A camera sits on a dovetail slide in a gimbal's lower bar. We need the piece that locks the slide when the operator tightens one M4 lever screw from below, and lets go when it is slackened.

Origin on the screw's axis, at the floor of a pocket in the bar. The pocket runs from x = -6 to 14, is 11.2 mm wide with 2.7 mm corners, and is open at the top, z = 8.5. A rubber ring, 2 mm thick, lies round the screw on the floor to push the piece up.

The slide's flank starts at x = 9, z = 4.5 and leans away at 60 degrees to the horizontal, reaching x = 11.3 at the top. With the camera pointing straight down, 1.06 kg pulls along the slide at up to 1.9 g. Nothing may stand above the bar. Yearly quantity: 200.

One screw pulling down has to make a sideways squeeze, so the jaw is a wedge. It reaches over the slide's sloping flank and is drawn down onto it.

The pull along the slide is 1.06 x 9.81 x 1.9 = 20 N. With friction of 0.2 on both flanks that needs about 50 N of squeeze, which an M4 gives with light finger force.

I mill it from 6061, 7 mm high, 11 mm wide and 16.9 mm long. Its top is level with the bar when it grips, and 1.5 mm remains below it, so the ring is squeezed by 0.5 mm and lifts the jaw when the screw is slackened. The jaw then stands 0.5 mm above the bar, which the brief forbids. So 0.5 mm must come off its top, which makes it 6.5 mm high; it touches the flank only up to 6.3 mm from its underside, so no grip is lost. The nose is undercut at the flank's 60 degrees.

The back bears on the pocket's end wall, which takes the reaction. Its corners have a 3 mm radius, to clear the pocket's 2.7 mm. With 0.1 mm at each side the jaw can't turn with its screw, which runs in an M4 thread right through.

CAD program (OpenSCAD, mm):

```openscad
// Slide jaw. Drawn down in its pocket, it wedges the slide into the dovetail; x = 0 on its screw, z = 0 at its underside.

$fn = 96;

POST_LOW = 103;
SLIDE_W = 28;
SLIDE_LOW = 99;
DOVETAIL = 60;
JAW_SCREW = 23;
JAW_BACK = 29;
JAW_W = 11;
JAW_LOW = 96;
eps = 0.01;

// Half the width of the slide's dovetail at height z, counted so that the pocket's floor is at 94.5.
function dovetail(z) = SLIDE_W / 2 - (z - SLIDE_LOW) / tan(DOVETAIL);

high = POST_LOW - JAW_LOW;
seat = SLIDE_LOW - JAW_LOW;
heel = JAW_SCREW - dovetail(SLIDE_LOW - 1);
toe = JAW_SCREW - dovetail(POST_LOW);

// Jaw seen from above, with larger radii at the back than at the toe.
module outline(back_r = 3, toe_r = 1.5) {
    hull()
        for (side = [-1, 1]) {
            translate([JAW_SCREW - JAW_BACK + back_r, side * (JAW_W / 2 - back_r)])
                circle(back_r);
            translate([toe - 0.4 - toe_r, side * (JAW_W / 2 - toe_r)])
                circle(toe_r);
        }
}

difference() {
    linear_extrude(high)
        outline();

    // Undercut that bears on the slide's dovetail
    rotate([90, 0, 0])
        linear_extrude(2 * JAW_W, center = true)
            polygon([[heel, -eps], [heel, seat - 1], [toe, high], [toe, -eps]]);

    // Screw hole
    translate([0, 0, -eps])
        cylinder(d = 4, h = high + 2 * eps);
}
```
